A foam wing sits on a pod and is held by screws from above, two on each side. Design the starboard piece that takes their pull into the wing's two carbon spars.

The datum is the wing's leading edge on the centre line, at the flat underside; x to port, y aft, z up, in mm.
- Screws: M4 x 16 nylon cap screws, heads 7 across, at (-36, 22) and (-27, 108). Their nuts, 5.5 across, stand 1.5 up out of the pod and should locate the wing.
- Spars along x: 16 across at y 52, z 10; 8 across at y 80, z 6. They are threaded through from the side after this piece is in.
- Wing top: about z 20 at y 22, 23 at y 52, 19 at y 108.
- Wiring laid in from below crosses at y 68 and y 93, in grooves 6 wide and 8 deep.

At 4 g this side carries 35 N. 40 a year.

The rib fills the wing from underside to top, so it is printed in PA12 with the wing's own curve on it, and glued into a slot through the foam.

A web 6 mm wide runs from screw to screw, with an 11 mm boss at each. At the main spar it swells to a sleeve, 14 mm along the spar and 22 mm across it. Between its funnels that gives about 550 mm² of glue, far more than 35 N needs, and 2.8 mm of wall fore and aft of the tube. The bores are 16.4 and 8.4 mm and open in funnels, so that spars pushed in blind find them.

The screw heads seat at z = 9, down 8 mm wells. A 16 mm screw then reaches 7 mm below the wing, through the nut. From below, each boss has a recess of 5.9 mm, 2 mm deep, that drops over the standing nut and places the wing. Two grooves with round roofs let the wiring in from underneath.

CAD program (CadQuery, mm):

```python
"""Starboard mount rib."""

import math
import cadquery as cq

SIDES = (1, -1)  # port, starboard
GLUE, PRINT_PLAY = 0.1, 0.4  # play on the diameter: of a seat in foam, and of a printed hole
WING_SCREWS = [(36, 22), (27, 108)]
BLIND_NUT_D, NUT_PROUD = 5.5, 1.5  # the wing's nuts stand proud of the pod and locate it
HALF_SPAN, ROOT_CHORD, TIP_CHORD, ROOT_THICK, TIP_THICK = 900, 186, 144, 23.5, 19.5
EDGE_T = 1.5  # trailing edges
AILERON_CHORD = 36
HINGE_THICK = 10.5
BOOM_X = 235
SPAR_Y = 52
SPAR_Z = 10
SPAR_D = 16
MOUNT_SLEEVE = (14, 22)
REAR_SPAR_Y, REAR_SPAR_Z, REAR_SPAR_D = 80, 6, 8
TAIL_LEAD_Y = 93
LEAD_Z = 5
SLACK_WAY = (63, 73)
FLAT_FROM = 0.09
MOUNT_BOSS, MOUNT_WEB, MOUNT_SEAT = 11, 6, 9


def rod(at, way, d, length):
    return cq.Workplane(obj=cq.Solid.makeCylinder(d / 2, length, cq.Vector(*at), cq.Vector(*way)))


def funnel(at, side, d):
    """A lead-in to a hole in a slanting face."""
    x, y, z = at
    return cq.Workplane(
        obj=cq.Solid.makeCone(d / 2 + 1, d / 2, 3, cq.Vector(x + side * 1.5, y, z), cq.Vector(-side, 0, 0))
    )


def channel(y, z, d, length):
    """A groove from below with a round roof, for wiring along x."""
    return cq.Workplane("YZ").center(y, z - d).slot2D(3 * d + GLUE, d + GLUE, 90).extrude(length)


def chord(x):
    return ROOT_CHORD - (ROOT_CHORD - TIP_CHORD) * abs(x) / HALF_SPAN


def thick(x):
    return ROOT_THICK - (ROOT_THICK - TIP_THICK) * abs(x) / HALF_SPAN


def wedge_height(x, y):
    return EDGE_T + (chord(x) - y) * (HINGE_THICK - EDGE_T) / AILERON_CHORD


def aerofoil(x):
    """From the leading edge over the crest to the trailing edge, and back along the flat bottom."""
    c, t = chord(x), thick(x)
    hinge = c - AILERON_CHORD
    return (
        cq.Workplane("YZ", origin=(x, 0, 0))
        .moveTo(0, 0.3 * t)
        .bezier([(0, 0.63 * t), (0.11 * c, t), (0.3 * c, t)], includeCurrent=True)
        .bezier(
            [(0.48 * c, t), (hinge - 24, wedge_height(x, hinge - 24)), (hinge, HINGE_THICK)],
            includeCurrent=True,
        )
        .lineTo(c, EDGE_T)
        .lineTo(c, 0)
        .lineTo(FLAT_FROM * c, 0)
        .bezier([(FLAT_FROM / 3 * c, 0), (0, 0.1 * t), (0, 0.3 * t)], includeCurrent=True)
        .wire()
        .val()
    )


def wing_body(*stations):
    return cq.Workplane(obj=cq.Solid.makeLoft([aerofoil(x) for x in stations], True))


def mount_x(y):
    (x0, y0), (x1, y1) = WING_SCREWS
    return x0 + (x1 - x0) * (y - y0) / (y1 - y0)


def mount_plan(z0, z1):
    (x0, y0), (x1, y1) = WING_SCREWS
    base = cq.Workplane("XY", origin=(0, 0, z0))
    web = (
        base.center((x0 + x1) / 2, (y0 + y1) / 2)
        .slot2D(math.hypot(x1 - x0, y1 - y0) + MOUNT_WEB, MOUNT_WEB, math.degrees(math.atan2(y1 - y0, x1 - x0)))
        .extrude(z1 - z0)
    )
    bosses = base.pushPoints(WING_SCREWS).circle(MOUNT_BOSS / 2).extrude(z1 - z0)
    sleeve = (
        base.center(mount_x(SPAR_Y), SPAR_Y)
        .rect(*MOUNT_SLEEVE)
        .extrude(z1 - z0)
        .edges("|Z")
        .fillet(3)
    )
    return web.union(bosses).union(sleeve)


def make_port_mount_rib():
    part = wing_body(0, BOOM_X).intersect(mount_plan(-1, 30))
    for y, z, d, width in (
        (SPAR_Y, SPAR_Z, SPAR_D, MOUNT_SLEEVE[0]),
        (REAR_SPAR_Y, REAR_SPAR_Z, REAR_SPAR_D, MOUNT_WEB),
    ):
        part = part.cut(rod((0, y, z), (1, 0, 0), d + PRINT_PLAY, 60))
        for s in SIDES:
            part = part.cut(funnel((mount_x(y) + s * width / 2, y, z), s, d + PRINT_PLAY))
    for y in (sum(SLACK_WAY) / 2, TAIL_LEAD_Y):  # the harness is laid in from below
        part = part.cut(channel(y, LEAD_Z, 6, 60))
    nut_d, lead = BLIND_NUT_D + PRINT_PLAY, 0.4
    for x, y in WING_SCREWS:
        part = (
            part.cut(rod((x, y, 0), (0, 0, 1), nut_d, NUT_PROUD + 0.5))
            .cut(cq.Workplane(obj=cq.Solid.makeCone(nut_d / 2 + lead, nut_d / 2, lead, cq.Vector(x, y, 0))))
            .cut(rod((x, y, 0), (0, 0, 1), 4.5, MOUNT_SEAT))
            .cut(rod((x, y, MOUNT_SEAT), (0, 0, 1), 8, 20))
        )
    return part


result = make_port_mount_rib().mirror("YZ")
```
